- Job: second-stage wheel of a small servo, turning round a fixed tower that stands on its own axis.
- Heights from the floor at the tower's foot.
- Tower: 5.5 mm diameter, to 4.2 mm; a bush flange on it ends at 4.4 mm.
- Carrier: a shaft rising from the tower, with a 2.52 mm hub from 4.45 to 5.8 mm and larger teeth above.
- Driven by 12 teeth, module 0.3, 20°, shifted out 0.5 module, from 1.25 to 2.75 mm, on an axis 7.5 mm away. Reduction 38:12.
- On that same axis, a 7.5 mm diameter pinion turns above 3.0 mm and a wheel below 1.25 mm.
- 0.125 N m at stall, with no gear losses counted. Greased, −20 to 60 °C; 5,000 a year.

The driving teeth are low and the carrying hub is above the tower, so the wheel becomes a bell that hangs over it.

The bell has little room. Its 5.8 mm bore clears the tower by 0.15 mm, and its 7.2 mm outside clears the neighbouring pinion by the same. That leaves a 0.7 mm wall. A quench could distort it, so I use 42CrMo4 at 30 HRC and cut it as supplied. Tooth stress allows this: 0.125 / 0.0057 = 22 N over 1.3 mm of face is about 190 MPa with a form factor of 0.3, low because the wheel is shifted in and its teeth are thinned for backlash.

The 38 teeth sit at the bell's mouth, from 1.45 to 2.75 mm, 0.2 mm above the wheel below. The bell's closed end is 1.35 mm thick, the full length of the hub, with a 2.5 mm bore pressed on it. It is turned, hollowed in a second chucking, and hobbed.

The model, in CadQuery:

```python
"""Second wheel, mouth down. z = 0 is the mouth, 1.45 mm above the tower's foot; heights named ..._Z count from 17.7 mm below that foot."""

import math
import cadquery as cq

STAGE_2 = (0.3, 12, 38, 0.03)
PRESSURE_ANGLE, SHIFT = 20, 0.5  # pinions are shifted out, wheels in
PINION_TOPPING, PINION_BACKLASH = 0.1, 0.01  # off each pinion's diameter; off each of its teeth
TOWER_Z = 21.9
END_FLOAT = 0.05
BUSH_L = 1.4
BUSH_FLANGE_T = 0.2
SECOND_WHEEL_Z, SECOND_WHEEL_W, BELL_D, BELL_BORE_D = 19.15, 1.3, 7.2, 5.8
SECOND_Z = TOWER_Z - BUSH_L
JOURNAL_L = BUSH_L + BUSH_FLANGE_T + END_FLOAT
SECOND_HUB_D = 2.5
SECOND_HUB_L = 1.35
BELL_H = SECOND_Z + JOURNAL_L + SECOND_HUB_L - SECOND_WHEEL_Z


def tip_d(stage, wheel):
    module, pinion_teeth, wheel_teeth, _ = stage
    if wheel:
        return module * (wheel_teeth + 2 - 2 * SHIFT)
    return module * (pinion_teeth + 2 + 2 * SHIFT) - PINION_TOPPING


def backlash(stage, wheel):
    return stage[3] if wheel else PINION_BACKLASH


def polar(radius, angle):
    return radius * math.cos(angle), radius * math.sin(angle)


def gear_outline(stage, wheel):
    """Involute teeth of a stage's wheel or pinion, the first on +X."""
    module, count, shift = stage[0], stage[2 if wheel else 1], -SHIFT if wheel else SHIFT
    pressure, pitch_r = math.radians(PRESSURE_ANGLE), module * count / 2
    base_r, tip_r, root_r = pitch_r * math.cos(pressure), tip_d(stage, wheel) / 2, pitch_r - module * (1.25 - shift)
    foot_r = max(base_r, root_r)
    at_base = (math.pi / 2 + 2 * shift * math.tan(pressure) - backlash(stage, wheel) / module) / count + math.tan(pressure) - pressure
    flank = []
    for r in (foot_r, (foot_r + tip_r) / 2, tip_r):
        roll = math.acos(base_r / r)
        flank.append((r, at_base - math.tan(roll) + roll))
    foot, step = flank[0][1], 2 * math.pi / count
    (_, middle), (_, land) = flank[1:]
    middle_r = flank[1][0]
    outline = cq.Workplane("XY").moveTo(*polar(root_r, -foot))
    for at in (k * step for k in range(count)):
        if foot_r > root_r:
            outline = outline.lineTo(*polar(foot_r, at - foot))
        outline = (
            outline.threePointArc(polar(middle_r, at - middle), polar(tip_r, at - land))
            .threePointArc(polar(tip_r, at), polar(tip_r, at + land))
            .threePointArc(polar(middle_r, at + middle), polar(foot_r, at + foot))
        )
        if foot_r > root_r:
            outline = outline.lineTo(*polar(root_r, at + foot))
        outline = outline.threePointArc(polar(root_r, at + step / 2), polar(root_r, at + step - foot))
    return outline.close()


# The bell stands over the tower
bell = cq.Workplane("XY").circle(BELL_D / 2).extrude(BELL_H)
bell_bore = cq.Workplane("XY").circle(BELL_BORE_D / 2).extrude(BELL_H - SECOND_HUB_L)
hub_bore = cq.Workplane("XY").circle(SECOND_HUB_D / 2).extrude(BELL_H)

result = (
    gear_outline(STAGE_2, True)
    .extrude(SECOND_WHEEL_W)
    .union(bell)
    .cut(bell_bore)
    .cut(hub_bore)
)
```
